This part joins a servo motor's two end shields, holds the wound stator and sheds about 130 W. We need 20,000 a year.

Datum: front end on the axis, z rearward, y up, angles from x towards y.
- Shields: 74.5 mm apart. Spigots 120.99 mm (front) and 123.99 mm (rear), 4.5 long. Four M6 screws on a 136 circle from 34°, reaching in 14 mm at most. A 5 mm dowel at 56° clocks each.
- Stack: 122.2 mm across, 52 long, from z = 12, up to 100 °C, 21.5 N m. Its 4.15 mm notch at 75° has its floor at radius 59.2.
- Top, at y = 65: connector pedestal with a 52 x 40 foot centred at z = 54.5, M3 screws on 44 x 25; rating label, 50 x 29, centred at z = 19; earth screw M4 at x = -11, z = 58.5; three 2 mm leads, 5.4 apart, at z = 66.3, in a rubber bush of 16.9 x 5.9.
- Stay within 130 mm square. Clear 13 mm screw heads at x, y = ±51.3.

Only 4 mm of wall fits between a 122 mm stack and the 130 mm square, so I want no draft. An extrusion in 6063-T6 gives that, and its grooves, 3.6 wide and 3.2 deep, add about a quarter to the outline for cooling.

The seat is bored to 122, which leaves 0.2 mm of shrink. About 0.09 mm remains at 100 °C, and that carries the torque. A 4 mm pin hole at 75° only clocks the stack, and the pedestal covers it.

The bore steps up from 120.92 to 122 to 123.92, so one cut from the rear makes both registers and the seat concentric. The registers are 0.08 under size because the stack stretches them. The step at z = 12 stops the stack.

Four 5 mm ports come with the section and need only M6 threads, 17 deep. Three more ports even out the wall, and the fourth corner stays solid for the dowels. The outer corners are cut back to clear the screw heads by 0.6 mm. A 16.5 x 5.5 slot passes the leads.

The part in build123d (millimetres):

```python
"""Housing, with z = 0 at its front end. HOUSING_AT, STACK_AT, PEDESTAL_AT and LEAD_SLOT_AT count from the motor's mounting face, 18 in front of that."""

from functools import cache
from math import atan2, cos, degrees, hypot, radians, sin, tan
from build123d import *

FRAME = 130
LEAD_IN = 0.5
REGISTER_UNDER = 0.08  # both registers are bored and drawn this much under size; the shrunk-in stack opens them to a close fit on the spigots
TAP_DRILL = {3: 2.5, 4: 3.3, 6: 5}
PITCH = {3: 0.5, 4: 0.7, 6: 1}
HOUSING_AT, HOUSING_L = 18, 74.5
ARM, NOTCH, ARM_R, NOTCH_R = 44, 4.5, 5, 3
FIN_FIRST, FIN_PITCH, FIN_GAP, FIN_DEPTH, FIN_R = 23.2, 5.5, 3.6, 3.2, 0.6
TIE_CIRCLE, TIE_ANGLE, TIE_TAP = 136, 34, 17
DOWEL_D = 5
DOWEL_IN = 7
DOWEL_DRILL = 4.8
DOWEL_ANGLE, DOWEL_CHAMFER, PORT_D = 90 - TIE_ANGLE, 0.4, 4.7
RAW_BORE, FRONT_REGISTER_D, REAR_REGISTER_D, REGISTER_L = 120, 121, 124, 5
LEAD_SLOT_AT, LEAD_SLOT_W, LEAD_SLOT_L = 84.3, 16.5, 5.5
STATOR_PIN_D = 4
STATOR_PIN_TIP = 59.4
STATOR_PIN_ANGLE = 75
PEDESTAL_AT = 72.5
FOOT_PITCH = (44, 25)
FOOT_TAP = 5.4
EARTH_AT = (11, 4)
STACK_AT = 30
STATOR_D = 122
BASE = (Align.CENTER, Align.CENTER, Align.MIN)
HANGING = (Align.CENTER, Align.CENTER, Align.MAX)
CUT = Mode.SUBTRACT


def polar(r, angle):
    return r * cos(radians(angle)), r * sin(radians(angle))


def turned(point, angle):
    return polar(hypot(*point), degrees(atan2(point[1], point[0])) + angle)


def bolt_circle(d, count, start):
    return [polar(d / 2, start + 360 * k / count) for k in range(count)]


def corners(w, h):
    return [(sx * w / 2, sy * h / 2) for sx, sy in ((1, 1), (-1, 1), (-1, -1), (1, -1))]


def lean(height, angle):
    return height * tan(radians(angle))


def half_section(points):
    """A closed (radius, z) outline, ready to revolve about Z."""
    with BuildSketch(Plane.XZ) as section:
        with BuildLine():
            Polyline(*points, close=True)
        make_face()
    return section.sketch


def rounded(points):
    """A closed outline of (x, y, corner radius)."""
    with BuildSketch() as outline:
        with BuildLine():
            Polyline(*[p[:2] for p in points], close=True)
        make_face()
        for radius in {p[2] for p in points} - {0}:
            spots = [Vector(p[:2]) for p in points if p[2] == radius]
            fillet([v for v in outline.vertices() if any((Vector(v) - s).length < 1e-4 for s in spots)], radius)
    face = outline.sketch.face()
    return Sketch([face if face.normal_at().Z > 0 else -face])


def drilled(d, depth, tapped=0, tap_depth=0):
    """A blind hole down from z = 0 with a 140 degree point; a thread stands at its major diameter."""
    mouth = [(tapped / 2, 0), (tapped / 2, -tap_depth), (d / 2, -tap_depth)] if tapped else [(d / 2, 0)]
    with BuildPart() as hole:
        revolve(half_section([(0, 0), *mouth, (d / 2, -depth), (0, -depth - lean(d / 2, 20))]), Axis.Z)
    return hole.part


def drill_depth(size, tap_depth):
    return round(tap_depth + 2 * PITCH[size], 1)


def tapped(size, depth):
    return drilled(TAP_DRILL[size], drill_depth(size, depth), size, depth)


def dowel_hole(d, depth, drill, drilled_to):
    """A blind hole down from z = 0, with a lead-in."""
    mouth = d / 2 + DOWEL_CHAMFER
    with BuildPart() as hole:
        add(drilled(drill, drilled_to))
        revolve(half_section([(0, 0), (mouth, 0), (d / 2, -DOWEL_CHAMFER), (d / 2, -depth), (0, -depth)]), Axis.Z)
    return hole.part


TIES = bolt_circle(TIE_CIRCLE, 4, TIE_ANGLE)
PORTS = bolt_circle(TIE_CIRCLE, 4, DOWEL_ANGLE)
DOWEL = PORTS[0]
DOWEL_DRILLED = DOWEL_IN + 1
FOOT_HOLES = corners(*FOOT_PITCH)


def body_outline(grooved=False, inset=0):
    """The cross of housing and shields, as (x, y, corner radius). The top has room for label and pedestal."""
    half, arm, notch, points = FRAME / 2 - inset, ARM - inset, NOTCH + inset * (2 - 2 ** 0.5), []
    for side in (0, 90, 180, 270):
        offsets = [FIN_FIRST + k * FIN_PITCH for k in range(side == 90, 3)] if grooved else []
        quarter = [(half, -arm, ARM_R - inset)]
        for at in sorted(offsets + [-at for at in offsets]):
            low, high, floor = at - FIN_GAP / 2, at + FIN_GAP / 2, half - FIN_DEPTH
            quarter += [(half, low, FIN_R), (floor, low, FIN_R), (floor, high, FIN_R), (half, high, FIN_R)]
        quarter += [(half, arm, ARM_R - inset), (arm + notch, arm, NOTCH_R + inset), (arm, arm + notch, NOTCH_R + inset)]
        points += [(*turned(p[:2], side), p[2]) for p in quarter]
    return points


def housing_bore():
    """The bore from the front end to the rear end. Behind the front lead-in it only widens, so both registers and the stator's seat are one cut from the rear."""
    front, register = (FRONT_REGISTER_D - REGISTER_UNDER) / 2, (REAR_REGISTER_D - REGISTER_UNDER) / 2
    seat, shoulder = STATOR_D / 2, STACK_AT - HOUSING_AT
    rear = HOUSING_L - REGISTER_L
    return [(front + LEAD_IN, 0), (front, 2 * LEAD_IN), (front, shoulder), (seat, shoulder), (seat, rear - LEAD_IN),
            (seat + LEAD_IN, rear), (register, rear), (register, HOUSING_L - LEAD_IN), (register + LEAD_IN, HOUSING_L)]


def housing_top(x, station):
    """A place on the top face, in the housing's own coordinates, with Z out of that face."""
    return Location((-x, FRAME / 2, station - HOUSING_AT), (-90, 0, 0))


def stator_pin_plane(station):
    """Z runs outward along the stator's pin, from its tip."""
    return Plane(origin=(*polar(STATOR_PIN_TIP, STATOR_PIN_ANGLE), station), x_dir=(0, 0, 1), z_dir=(*polar(1, STATOR_PIN_ANGLE), 0))


@cache
def housing_section():
    """The extrusion, with its raw bore, four screw ports and three ports that even out the wall; the dowel's corner is solid."""
    with BuildSketch() as section:
        add(rounded(body_outline(grooved=True)))
        Circle(RAW_BORE / 2, mode=CUT)
        with Locations(*TIES):
            Circle(TAP_DRILL[6] / 2, mode=CUT)
        with Locations(*PORTS[1:]):
            Circle(PORT_D / 2, mode=CUT)
    return section.sketch


with BuildPart() as housing:
    extrude(housing_section(), amount=HOUSING_L, dir=(0, 0, 1))
    revolve(half_section([(0, 0), *housing_bore(), (0, HOUSING_L)]), Axis.Z, mode=CUT)
    for z, align in ((0, BASE), (HOUSING_L, HANGING)):
        with Locations(*[(x, y, z) for x, y in TIES]):
            Cylinder(6 / 2, TIE_TAP, align=align, mode=CUT)
        with Locations(Location((*DOWEL, z), (180 * (z == 0), 0, 0))):
            add(dowel_hole(DOWEL_D - 0.02, DOWEL_IN, DOWEL_DRILL, DOWEL_DRILLED), mode=CUT)
    with BuildSketch(Plane(housing_top(0, LEAD_SLOT_AT))):
        SlotOverall(LEAD_SLOT_W, LEAD_SLOT_L)
    extrude(amount=-10, mode=CUT)
    with Locations(*[housing_top(x, PEDESTAL_AT + y) for x, y in FOOT_HOLES]):
        add(tapped(3, FOOT_TAP), mode=CUT)
    with Locations(housing_top(EARTH_AT[0], PEDESTAL_AT + EARTH_AT[1])):
        Cylinder(4 / 2, 10, align=HANGING, mode=CUT)
    with Locations(stator_pin_plane(PEDESTAL_AT - HOUSING_AT)):
        Cylinder(STATOR_PIN_D / 2 - 0.01, 10, align=BASE, mode=CUT)

result = housing.part
```
